This part closes the board side of a small servo's case and carries the fixed pivot of its swinging bracket; 1,500 are needed a year for dry indoor use. Taking positions as (across, along) from the output axis and depths from the case's seam, it meets a 28.5 by 46.5 mm face whose near end is 11.25 from the axis, two 2 mm dowels standing 2.8 proud at (-7.6, -9) and (7.5, 32.6), M2 socket screws at (±11.5, -8.25), M2.5 screws at (±11, 32), and a 1 mm board against the seam with solder legs reaching 2.6 deep and hot transistors near (-0.6, 20), whose tops are 1.8 deep and press on a 13 by 9 silicone heat pad, 2.5 thick when free, that is glued to the cover's floor. On the axis outside, a hub with a 6 mm bore, 2.05 deep, sits 5 from the seam under an M2.5 × 4 screw and brings 42 N sideways, while rotating M2.5 screw tips pass on a 14 mm circle at 5.3, with 0.2 of axial play.

Milling from 6061-T6 suits 1,500 a year, and aluminium carries away the transistors' heat, which reaches the floor through the pad, squeezed to 1.9 mm. The cover is 5 mm deep with a 1.3 mm floor, so the room is 3.7 deep and clears the 2.6 mm solder legs. Walls are 1.2 mm, thickened into bosses at the corners for screws and dowels.

A boss 5.92 across and 2 high centres the hub. With the floor behind it, it gives the M2.5 screw 3.3 mm of metal to thread into, where the floor alone would give 1.3. The side load acts about 1 mm up the boss: 42 × 1.05 / 19.7 mm³ = 2 MPa.

The rotating screw tips would pass only 0.1 mm off the face at the end of their play. A ring groove 3 wide and 0.3 deep on the 14 mm circle makes that 0.4. Dowel holes are 2.03, so the cover slips on, and the M2 heads sink 2.1 mm.

The model, in build123d:

```python
"""Board cover.

X is across and Y along, from the output axis. The case's seam is at Z = -12, and depths from it run toward -Z: the outside face is at Z = -17.
"""

import math
from collections import namedtuple
from build123d import *

CASE_WIDTH = 28.5
CASE_LENGTH = 46.5
CASE_DEPTH = 34
AXIS_FROM_END = 11.25
BOARD_COVER_DEPTH = 5
CORNER_CHAMFER = 1
RIM_CHAMFER = 0.6
SEAM_BREAK = 0.1
WALL = 1.2
LEAD_IN = 0.3  # on seats, spigots and dowel holes
CUSP_RADIUS = 0.8
SIDE = CASE_WIDTH / 2
INSIDE = SIDE - WALL
NEAR_END = -AXIS_FROM_END
FAR_END = CASE_LENGTH - AXIS_FROM_END
FRONT = CASE_DEPTH / 2
REAR = -FRONT
REAR_SEAM = REAR + BOARD_COVER_DEPTH
Thread = namedtuple("Thread", "d pitch drill clearance")
M2 = Thread(2, 0.4, 1.6, 2.2)
M2_5 = Thread(2.5, 0.45, 2.05, 2.7)
CASE_SCREWS = [(-11.5, -8.25), (11.5, -8.25)]
CASE_SCREW_BORE = 4
CASE_SCREW_SINK = 2.1
BASE_SCREW_SPAN = 22
BASE_SCREW_DROP = 32
BASE_SCREWS = [(-BASE_SCREW_SPAN / 2, BASE_SCREW_DROP), (BASE_SCREW_SPAN / 2, BASE_SCREW_DROP)]
REAR_DOWEL_PROUD = 2.8
DOWEL_FREE = 2.03
DOWEL_ROOM = 0.8  # drilled beyond each end
REAR_DOWELS = [(-7.6, -9), (7.5, 32.6)]
COVER_FLOOR = REAR + 1.3
BOSS_X = 5.7
NEAR_BOSS_Y = -5.5
FAR_BOSS_Y = 29.8
COVER_RADIUS = 1.6
DISC_HOLE_CIRCLE = 14
IDLER_PLAY = 0.08
IDLER_BOSS_D, IDLER_BOSS_HEIGHT = 6, 2
TRACK_WIDTH, TRACK_DEPTH = 3, 0.3  # in the cover, under the tips of the bracket screws
UP = (Align.CENTER, Align.CENTER, Align.MIN)
DOWN = (Align.CENTER, Align.CENTER, Align.MAX)


def polar(radius, degrees, centre=(0, 0)):
    return (centre[0] + radius * math.cos(math.radians(degrees)), centre[1] + radius * math.sin(math.radians(degrees)))


def plain_hole(d, depth):
    Cylinder(d / 2, depth, align=DOWN, mode=Mode.SUBTRACT)


def seat(d, depth, lead_in=LEAD_IN, widening=None):
    plain_hole(d, depth)
    Cone(d / 2, d / 2 + (widening or lead_in), lead_in, align=DOWN, mode=Mode.SUBTRACT)


def on_top(z, points=((0, 0),)):
    return Locations(*[Location((x, y, z)) for x, y in points])


def from_below(z, points=((0, 0),)):
    return Locations(*[Location((x, y, z), (180, 0, 0)) for x, y in points])


def pocket(outline, z0, z1):
    extrude(Plane.XY.offset(z0) * outline, amount=z1 - z0, dir=(0, 0, 1), mode=Mode.SUBTRACT)


def corners(sketch, inward):
    """The sharp corners of a pocket's outline that point into it (metal cusps) or out of it."""
    face, found = sketch.face(), []
    for vertex in face.vertices():
        inside = sum(face.is_inside(polar(0.05, angle, (vertex.X, vertex.Y))) for angle in range(5, 360, 10))
        if inside > 19 if inward else inside < 17:
            found.append(vertex)
    return found


def case_outline():
    with BuildSketch() as outline:
        with Locations((0, (NEAR_END + FAR_END) / 2)):
            Rectangle(CASE_WIDTH, CASE_LENGTH)
        chamfer(outline.vertices(), CORNER_CHAMFER)
    return outline.sketch


def board_outline(room=0):
    """The room in the board cover or, less its room all round, the board."""
    half = [(BOSS_X - room, NEAR_END + WALL + room), (BOSS_X - room, NEAR_BOSS_Y + room), (INSIDE - room, NEAR_BOSS_Y + room),
            (INSIDE - room, FAR_BOSS_Y - room), (BOSS_X - room, FAR_BOSS_Y - room), (BOSS_X - room, FAR_END - WALL - room)]
    with BuildSketch() as outline:
        Polygon(*half, *[(-x, y) for x, y in half[::-1]], align=None)
        fillet(corners(outline, False), COVER_RADIUS - room)
        fillet(corners(outline, True), CUSP_RADIUS + room)
    return outline.sketch


with BuildPart() as cover:
    extrude(Plane.XY.offset(REAR) * case_outline(), amount=BOARD_COVER_DEPTH)
    chamfer(cover.edges().group_by(Axis.Z)[0], RIM_CHAMFER)
    chamfer(cover.edges().group_by(Axis.Z)[-1], SEAM_BREAK)
    with from_below(REAR):
        Cylinder((IDLER_BOSS_D - IDLER_PLAY) / 2, IDLER_BOSS_HEIGHT, align=UP)
    chamfer(cover.edges().group_by(Axis.Z)[0], LEAD_IN)
    pocket(board_outline(), COVER_FLOOR, REAR_SEAM)
    with BuildSketch(Plane.XY.offset(REAR)):
        Circle((DISC_HOLE_CIRCLE + TRACK_WIDTH) / 2)
        Circle((DISC_HOLE_CIRCLE - TRACK_WIDTH) / 2, mode=Mode.SUBTRACT)
    extrude(amount=TRACK_DEPTH, mode=Mode.SUBTRACT)
    with from_below(REAR - IDLER_BOSS_HEIGHT):
        plain_hole(M2_5.d, BOARD_COVER_DEPTH)
    with on_top(REAR_SEAM, REAR_DOWELS):
        seat(DOWEL_FREE, REAR_DOWEL_PROUD + DOWEL_ROOM)
    with from_below(REAR, CASE_SCREWS):
        plain_hole(CASE_SCREW_BORE, CASE_SCREW_SINK)
        plain_hole(M2.clearance, BOARD_COVER_DEPTH)
    with from_below(REAR, BASE_SCREWS):
        plain_hole(M2_5.clearance, BOARD_COVER_DEPTH)

result = cover.part
```
